When its intake clogs, the slurry pump pulls its full 30 m head on the suction box beneath it, and the box's flat bottom needs support from inside. Design that stiffener; we make 60 a year.

The box is folded from 4 mm mild steel. Inside it is 212 mm wide, the bends have a 4 mm inside radius, and the bottom is about 328 mm long. Datum is the middle of the bottom's upper face, where the stiffener stands crosswise. The roof is 150 mm above that. Slurry with stones up to 40 mm flows over it lengthwise, and the way left open must stay well above the intake's 130 cm². The box has to drain when the machine is lifted out. It is fitted from above before the roof goes on.

Unsupported, the bottom would bend at about 0.5 × 0.294 × (212/4)² = 413 MPa, far beyond S235. A rib across the middle halves the panel.

It carries a strip 164 mm wide, 48 N/mm. With its ends held, that is 48 × 212²/12 = 180 N m. A 6 × 30 mm rib has 900 mm³ and so sees 200 MPa, even before the bottom helps it.

To hold the ends, a knee rises up each side wall to 60 mm, sloping at 45° to a toe 10 mm wide. This ties bottom and sides together at the bends.

Over the rib 120 mm of height remains, about 240 cm², so stones and flow pass. The lower corners are cut off by 8 mm. They clear the bends and let water drain past. It is a single flat laser-cut piece, welded in. It is 211 mm wide, which leaves 0.5 mm a side: at the full 212 mm, a box folded slightly narrow wouldn't let it down to the bottom. The fillet welds bridge that gap.

The model, in CadQuery:

```python
"""Trough rib, drawn lying flat: x runs across the box, y up from its bottom, and z along it.

The origin is the middle of the rib's foot, on one of its faces.
"""

import cadquery as cq

RIB_T = 6
TROUGH_Y = 110
TROUGH_T = 4
TROUGH_RIB_H = 30
TROUGH_RIB_KNEE = 30
TROUGH_RIB_TOE = 10
TROUGH_RIB_SNIPE = 8
TROUGH_RIB_PLAY = 0.5  # a side, for a box folded slightly narrow; the welds bridge it

half, top = TROUGH_Y - TROUGH_T - TROUGH_RIB_PLAY, TROUGH_RIB_H + TROUGH_RIB_KNEE
toe = half - TROUGH_RIB_TOE
outline = [
    (0, 0),
    (half - TROUGH_RIB_SNIPE, 0),
    (half, TROUGH_RIB_SNIPE),
    (half, top),
    (toe, top),
    (toe - TROUGH_RIB_KNEE, TROUGH_RIB_H),
    (0, TROUGH_RIB_H),
]

result = cq.Workplane("XY").polyline(outline).mirrorY().extrude(RIB_T)
```
